To shed a used tip, the thumb pushes this ring down 7 mm round a pipette's Ø10.2 plunger stem, at worst with 50 N. Heights count from the top edge of the body, whose bore there is Ø25: a step of inner Ø23.1 at −8.5 must end the travel, and is interrupted on two opposite sides by grooves 17.5 wide. In those grooves lie the two 6 mm legs of a link, with barbs from −5.5 to −2.7 that reach Ø23.7 and must hold the ring; the link's own ring, Ø22, ends at +9.8 and takes the push. A spring of Ø16 outside and Ø14 inside lifts the part from +12 with 8 to 11 N, the plunger's button comes down to +14.9, and a finger hook leaves 27.5 mm across; 20,000 a year, autoclaved.

The ring needs a face for the thumb, a stop and a hold on the link, and one PP moulding gives all three.

Its rim is Ø27, just inside the hook's 27.5, with 60 shallow flutes. Below it a neck of Ø24.7 runs in the body. The neck's lower edge lies at −1.5, so it lands on the step after exactly 7 mm; 50 N on about 23 mm² is 2 MPa. The rim then still stands 0.2 clear of the body.

Two ears, 12 mm wide, reach down from the neck into the grooves. Each has an eye of 6.4 × 3 that snaps over a barb, so no screw or glue is needed. The push doesn't pass through the ears: a shoulder inside bears on the link's ring.

The spring sits in an annular pocket 2 mm deep that keeps it centred. The bore is Ø10.6, 0.2 a side round the stem, so the ring doesn't drag on the plunger.

CAD program (FreeCAD, mm):

```python
"""Collar. The ejector's button; its neck stops on the step in the housing.

Z counts from the end of the pipette's tip cone; the top edge of the body lies at Z = 206.5.
"""

import math

import FreeCAD as App
import Part
from FreeCAD import Vector

PLAY = 0.1  # a side, between mouldings
SNUG = 0.05  # a side, where one piece centres another
STEM_R = 5.1
COLLAR_R, COLLAR_TOP, NECK_R = 13.5, 221.3, 12.35
RIM_Z, RIM_TOP, FLUTES = 213.7, 218.3, 60
NECK_Z, SPRING_SEAT_Z = 205, 218.5
EAR_W, EAR_Z, EYE_Z, EYE_H = 12, 198.5, 201, 3  # the collar's two ears, with eyes for the link's barbs
RING_R = 11
RING_TOP = 216.5
LEG_W = 6


def outline(*corners):
    """A closed face in XZ through corners (u, v) or, rounded, (u, v, radius)."""
    points = [Vector(corner[0], 0, corner[1]) for corner in corners]
    pieces = []  # each corner's start, end and arc
    for i, corner in enumerate(corners):
        p = points[i]
        if len(corner) == 2:
            pieces.append((p, p, None))
            continue
        radius = corner[2]
        back = (points[i - 1] - p).normalize()
        ahead = (points[(i + 1) % len(points)] - p).normalize()
        half = back.getAngle(ahead) / 2
        start = p + back * (radius / math.tan(half))
        end = p + ahead * (radius / math.tan(half))
        middle = p + (back + ahead).normalize() * (radius / math.sin(half) - radius)
        pieces.append((start, end, Part.Arc(start, middle, end).toShape()))

    edges = []
    for i, (start, end, arc) in enumerate(pieces):
        if arc:
            edges.append(arc)
        edges.append(Part.LineSegment(end, pieces[(i + 1) % len(pieces)][0]).toShape())
    return Part.Face(Part.Wire(edges))


bore = RING_R + SNUG
collar = outline((bore + 0.2, EAR_Z), (NECK_R - 0.2, EAR_Z), (NECK_R, RIM_Z), (COLLAR_R - 0.08, RIM_Z, 0.3), (COLLAR_R, RIM_TOP + 0.3, 1),
                 (9.5, COLLAR_TOP - 0.6, 15), (STEM_R + 0.2, COLLAR_TOP, 0.3),
                 (STEM_R + 0.27, RING_TOP), (6.6, RING_TOP), (6.7, SPRING_SEAT_Z, 0.3), (8.4, SPRING_SEAT_Z, 0.4), (8.6, RING_TOP), (bore, RING_TOP))  # spring's seat
collar = collar.revolve(Vector(0, 0, 0), Vector(0, 0, 1), 360)

for side in (1, -1):  # two ears are left below the neck
    corners = [(side * EAR_W / 2, EAR_Z), (side * (EAR_W / 2 + 0.2), NECK_Z), (side * COLLAR_R, NECK_Z), (side * COLLAR_R, EAR_Z)]
    profile = Part.makePolygon([Vector(-COLLAR_R, y, z) for y, z in corners + corners[:1]])
    collar = collar.cut(Part.Face(profile).extrude(Vector(2 * COLLAR_R, 0, 0)))

# their eyes
eye_w = LEG_W + 4 * PLAY
collar = collar.cut(Part.makeBox(2 * COLLAR_R, eye_w, EYE_H, Vector(-COLLAR_R, -eye_w / 2, EYE_Z)))

flute = Part.makeCone(0.5, 0.42, RIM_TOP - RIM_Z - 1, Vector(COLLAR_R + 0.15, 0, RIM_Z))
flutes = [flute.rotated(Vector(0, 0, 0), Vector(0, 0, 1), i * 360 / FLUTES) for i in range(FLUTES)]
collar = collar.cut(flutes)

result = collar.removeSplitter()
Part.show(result)
```
